- Holds the index plunger that stows the tilt axis of a rate table. Datum: the tilt axis where it leaves the end plate; x radial, z off the plate.
- Plunger: M16 × 1.5, thread 26 mm long, axis at z = 32, shoulder at x = 128.5. Its 10 mm pin moves inward into a notched disc.
- Disc: 203 mm diameter, 12 mm thick, centred at z = 32, turning.
- End plate, 10 mm aluminium: M5 taps at (117.5, ±18.5); 6 mm dowels, standing 9 mm proud, at (110, 0) and (123, 0).
- A rim on the plate has an inner radius of 130.7 mm and is 14 mm high.
- Load: 288 N m from the motors against the pin, 2.9 kN sideways at x = 98.
- Indoors; one per table, 30 a year.

The side load acts 32 mm above the plate and beyond the block's inner end, so it both tips and twists the block. S235 is milled from bar and blackened.

The upright is 24 mm long, 26 mm wide and 45 mm high from the plate, on a foot 48 mm wide and 11 mm thick. Bending above the foot is 2.9 kN × 21 mm on 24 × 26 mm, about 23 MPa. Its inner end stays 3 mm clear of the disc.

Even without friction the dowels can take the twist: the inner one sees 2.9 × 25 / 13 = 5.6 kN, or 200 MPa in shear. Its hole is a slot, 1 mm longer along x, so the block fits any plate.

The foot's corners are rounded to 4 mm. A square one would touch the plate's rim.

The part in FreeCAD (millimetres):

```python
"""Stow block. z = 0 is the end plate's inner face, so the brief's datum lies at z = 10."""

import FreeCAD as App
import Part
from FreeCAD import Vector

PLATE_T = 10
STOW_D = 203
STOW_Z = 42
PLUNGER_M = 16
PLUNGER_THREAD = 26
PLUNGER_GAP = 1
STOW_BLOCK_L, STOW_BLOCK_W, STOW_FOOT_W, STOW_FOOT_T = 24, 26, 48, 11
DOWEL_SLOT = 1  # a dowel that only clocks a piece stands in a slot, so much longer than wide, which points at the other dowel
SIDES = (1, -1)


def dowel_slot(at, d):
    """The mouth of a slot along x, in place of a dowel's round hole."""
    x, r = DOWEL_SLOT / 2, d / 2
    a, b = at + Vector(-x, -r, 0), at + Vector(x, -r, 0)
    c, e = at + Vector(x, r, 0), at + Vector(-x, r, 0)
    return Part.Face(Part.Wire([
        Part.LineSegment(a, b).toShape(),
        Part.Arc(b, at + Vector(x + r, 0, 0), c).toShape(),
        Part.LineSegment(c, e).toShape(),
        Part.Arc(e, at + Vector(-x - r, 0, 0), a).toShape(),
    ]))


TO_FLOOR, TO_SKY = Vector(0, 0, -1), Vector(0, 0, 1)
STOW_FACE = STOW_D / 2 + PLUNGER_GAP + PLUNGER_THREAD  # where the plunger's hexagon seats
STOW_SCREWS = [(STOW_FACE - STOW_BLOCK_L / 2 + 1, s * 18.5) for s in SIDES]
STOW_DOWELS = [Vector(STOW_FACE - STOW_BLOCK_L / 2 + s * 6.5, 0, PLATE_T) for s in SIDES]
STOW_BLOCK_TOP = STOW_Z + STOW_BLOCK_W / 2
STOW_FEET = [Part.makeCylinder(5.5 / 2, STOW_FOOT_T, Vector(x, y, PLATE_T + STOW_FOOT_T), TO_FLOOR) for x, y in STOW_SCREWS]
STOW_BLOCK_DOWEL = Part.makeCylinder(6 / 2, 10, STOW_DOWELS[0], TO_SKY)
STOW_BLOCK_SLOT = dowel_slot(STOW_DOWELS[1], 6).extrude(TO_SKY * 10)
PLUNGER_TAP = Part.makeCylinder(PLUNGER_M / 2, STOW_BLOCK_L, Vector(STOW_FACE, 0, STOW_Z), Vector(-1, 0, 0))

foot = Part.makeBox(STOW_BLOCK_L, STOW_FOOT_W, STOW_FOOT_T, Vector(STOW_FACE - STOW_BLOCK_L, -STOW_FOOT_W / 2, PLATE_T))
foot = foot.makeFillet(4, [e for e in foot.Edges if e.BoundBox.ZLength > STOW_FOOT_T / 2])
block = Part.makeBox(STOW_BLOCK_L, STOW_BLOCK_W, STOW_BLOCK_TOP - PLATE_T, Vector(STOW_FACE - STOW_BLOCK_L, -STOW_BLOCK_W / 2, PLATE_T))
block = block.fuse(foot).removeSplitter()
for hole in STOW_FEET + [STOW_BLOCK_DOWEL, STOW_BLOCK_SLOT, PLUNGER_TAP]:
    block = block.cut(hole)

result = block
Part.show(result)
```
